We need a small shelf for loose electronics, such as a radio receiver or a regulator, in the middle of a racing quadcopter. It drops over four upright M3 studs on a 30.5 mm square and is clamped there between nylon hexagon posts, 5.5 mm across flats, above and below. Take the centre of that square as datum.

There is 6 mm free under the shelf and 6 mm between it and the flight controller above. The camera mount begins 26 mm ahead of the centre, and the rear spacers begin 28 mm behind it. The load is at most 20 g, which weighs 1.6 N in an 8 g pull-up. It is held by a 20 mm strap or by ties. Wires should be able to pass through. Every gram counts, and the shop can't machine carbon-fibre or glass-fibre sheet. Quantity: 3,000 a year.

With only 1.6 N to carry, this shelf can be thin and open. It is routed in one set-up from 1.5 mm phenolic laminate, which is light and doesn't conduct under bare solder joints.

The outline is a 37 mm square, which leaves 1.65 mm of material outside each 3.2 mm stud hole. The corners are rounded about those holes.

Four three-cornered windows leave a diagonal cross with bars 4 mm wide. The windows save mass, let wires through and give ties something to loop round. Even if the whole load sits at the crossing, each bar takes 0.8 N over the 43 mm between opposite posts. That is 0.8 × 43 / 4 = 8.6 N mm on a section of 1.5 mm³, or about 6 MPa.

Two slots of 22.5 × 2 mm take the strap. They sit 14.5 mm either side of the centre, with 3 mm of edge outside them.

The part in CadQuery (millimetres):

```python
"""Equipment plate."""

import cadquery as cq

THIN_T = 1.5  # sheet thickness
STRAP_SLOT = (22.5, 2)  # for a 20 mm strap
M3_HOLE = 3.2  # ISO 273, fine
STACK = 30.5  # flight controller pattern, 30.5 x 30.5 M3
TRUSS_SIZE = 20  # four windows round a diagonal cross
TRUSS_BAR = 4
TRUSS_R = 2
EQUIPMENT_SIZE = 37
EQUIPMENT_STRAP_Y = 14.5


def both_sides(*points):
    return [(x, side * y) for x, y in points for side in (-1, 1)]


STACK_HOLES = both_sides((-STACK / 2, STACK / 2), (STACK / 2, STACK / 2))


def truss_windows():
    """Four three-cornered windows that leave a diagonal cross."""
    truss = cq.Workplane("XY").rect(TRUSS_SIZE, TRUSS_SIZE).extrude(THIN_T)
    for angle in (-45, 45):
        bar = cq.Workplane("XY").rect(2 * TRUSS_SIZE, TRUSS_BAR).extrude(THIN_T)
        truss = truss.cut(bar.rotate((0, 0, 0), (0, 0, 1), angle))
    return truss.edges("|Z").fillet(TRUSS_R)


truss = truss_windows()
plate = (
    cq.Workplane("XY")
    .rect(EQUIPMENT_SIZE, EQUIPMENT_SIZE)
    .extrude(THIN_T)
    .edges("|Z")
    .fillet((EQUIPMENT_SIZE - STACK) / 2)
    .cut(truss)
    .faces(">Z")
    .workplane(origin=(0, 0, THIN_T))
    .pushPoints(both_sides((0, EQUIPMENT_STRAP_Y)))
    .slot2D(*STRAP_SLOT)
    .cutThruAll()
    .faces(">Z")
    .workplane(origin=(0, 0, THIN_T))
    .pushPoints(STACK_HOLES)
    .hole(M3_HOLE)
)

result = plate
```
